A 40 mm aluminium tube links two machine axes that can't be moved apart once aligned, yet the tube and the elastic spiders at its ends must be replaceable. This coupling half joins tube to spider and carries up to 23 N·m. Taking its face toward the spider as datum, the spider is a four-jaw type, 65 × 15 mm with a 30 mm hole, 10 mm legs and 2.5 mm of gap; a guard ring of 64.92 mm bore fixed to the other half reaches to 1 mm behind that face, and the tube ends 13 mm behind it. A separate half-round shell, 80 mm outside and 22 mm long, closes on the tube with two M6 screws 54 mm apart, 25 mm behind the face. Yearly need: 400.

The tube has to come out sideways, so the hub can't be a closed ring. I turn it from 7075-T6, then mill half of its back away from 12.5 mm behind the face. With the shell off, the tube lifts out of the remaining half, and the hub can then be drawn back off the spider.

The tube seat is 40 mm in diameter and ends at a shoulder 0.5 mm from the tube. Behind the jaws a 30 mm hole continues through.

Two M6 threads, 17 mm deep, take the shell's screws. At 5 kN each and a friction of 0.15, both halves together hold 2 × 0.15 × 10,000 N × 20 mm = 60 N·m.

The body is 80 mm across, but its jaws and the last 2 mm before them are only 64 mm. They run inside the guard ring with 0.46 mm of clearance, and the ring's end stays 1 mm off the body.

The model, in FreeCAD:

```python
"""Shaft clamp hub. Its jaws stand on z = 0 and its body lies below; the half toward +x is cut away for the shell."""

import math

import FreeCAD as App
import Part
from FreeCAD import Vector

PITCH = {2.5: 0.45, 4: 0.7, 5: 0.8, 6: 1, 8: 1.25}
TAP_DRILL = {4: 3.3, 5: 4.2, 6: 5, 8: 6.8}
JAWS, JAW_LEAD_IN, HUB_SLIT = 4, 0.8, 2
SHAFT_HUB_D, SHAFT_HUB_L, GUARD_SEAT_Z = 80, 36, 44
SHAFT_COUPLING = dict(d=65, inner=44, leg=10, face=46, spider=15, hole=30, gap=2.5)
SHAFT_COUPLING["jaw"] = SHAFT_COUPLING["spider"] + SHAFT_COUPLING["gap"]
SHAFT_COUPLING["mate"] = SHAFT_COUPLING["face"] + SHAFT_COUPLING["jaw"] + SHAFT_COUPLING["gap"]     # the clamp hub's face
GUARD_L = 23
GUARD_GAP = 1
SHAFT_CLAMP_JAWS = {**SHAFT_COUPLING, "d": SHAFT_COUPLING["d"] - 1}             # they run clear inside the ring
SHAFT_CLAMP_NOSE = GUARD_SEAT_Z + GUARD_L + GUARD_GAP - SHAFT_COUPLING["mate"]
SHELL_L = 22
SHELL_GAP = 1.5
SHELL_SCREW_R = 27
SHELL_THREAD = 17
SHELL_STEP = SHAFT_HUB_L - SHELL_L - SHELL_GAP  # from the clamp hub's face to the shoulder that the tube and shell lie behind
TUBE_D = 40
UP = Vector(0, 0, 1)


def sin(degrees):
    return math.sin(math.radians(degrees))


def cos(degrees):
    return math.cos(math.radians(degrees))


def holes(mouths, way, *steps):
    """Stepped holes; each step is (diameter, depth)."""
    return [Part.makeCylinder(d / 2, depth, p, way) for p in mouths for d, depth in steps]


def tapped(mouths, way, m, depth):
    return holes(mouths, way, (m, depth), (TAP_DRILL[m], depth + 3 * PITCH[m]))


def outline(points):
    """A face from corner points."""
    return Part.Face(Part.makePolygon(points + points[:1]))


def turned(points):
    """A body of revolution about z from (diameter, z) points."""
    return outline([Vector(d / 2, 0, z) for d, z in points]).revolve(Vector(0, 0, 0), UP, 360)


def jaw_outline(size, k):
    """The wedge that holds jaw k; its flanks lie half a spider leg inside the lines at 22.5 degrees to its middle."""
    half, middle = 90 / JAWS, 360 / JAWS * k
    apex, reach = size["leg"] / 2 / sin(half), size["d"]
    points = [(apex, 0), (apex + reach * cos(half), -reach * sin(half)), (apex + reach * cos(half), reach * sin(half))]
    return [Vector(x * cos(middle) - y * sin(middle), x * sin(middle) + y * cos(middle), 0) for x, y in points]


def jaws(size, turn=0):
    height = size["jaw"]
    ring = Part.makeCylinder(size["d"] / 2, height).cut(Part.makeCylinder(size["inner"] / 2, height))
    return [ring.common(outline(jaw_outline(size, k + turn)).extrude(UP * height)) for k in range(JAWS)]


def jaw_tips(jaw):
    """The straight edges along the jaw's tip."""
    return [e for e in jaw.Edges if isinstance(e.Curve, Part.Line) and e.BoundBox.ZMin > SHAFT_COUPLING["jaw"] - 0.01]


def shaft_clamp_outside():
    """From its back end to the jaws' root, as (diameter, z)."""
    nose = SHAFT_CLAMP_JAWS["d"]
    return [(SHAFT_HUB_D, -SHAFT_HUB_L), (SHAFT_HUB_D, -SHAFT_CLAMP_NOSE), (nose, -SHAFT_CLAMP_NOSE), (nose, 0)]


def shaft_clamp_bore():
    """The tube's seat, its shoulder and the hole on to the jaws, as (diameter, z)."""
    return [(TUBE_D, -SHAFT_HUB_L), (TUBE_D, -SHELL_STEP), (SHAFT_COUPLING["hole"], -SHELL_STEP), (SHAFT_COUPLING["hole"], 0)]


def shell_screws(x):
    return [Vector(x, side * SHELL_SCREW_R, SHELL_L / 2 - SHAFT_HUB_L) for side in (-1, 1)]


r = SHAFT_HUB_D / 2
hub = turned(shaft_clamp_bore()[::-1] + shaft_clamp_outside())
hub = hub.multiFuse([jaw.makeChamfer(JAW_LEAD_IN, jaw_tips(jaw)) for jaw in jaws(SHAFT_CLAMP_JAWS, 0.5)]).removeSplitter()

# the shell's half, cut with 1 mm to spare outside the hub
hub = hub.cut(Part.makeBox(HUB_SLIT / 2 + r + 1, 2 * r + 2, SHAFT_HUB_L - SHELL_STEP + 1,
                           Vector(-HUB_SLIT / 2, -r - 1, -SHAFT_HUB_L - 1)))
for hole in tapped(shell_screws(-HUB_SLIT / 2), Vector(-1, 0, 0), 6, SHELL_THREAD):
    hub = hub.cut(hole)

result = hub.removeSplitter()
Part.show(result)
```
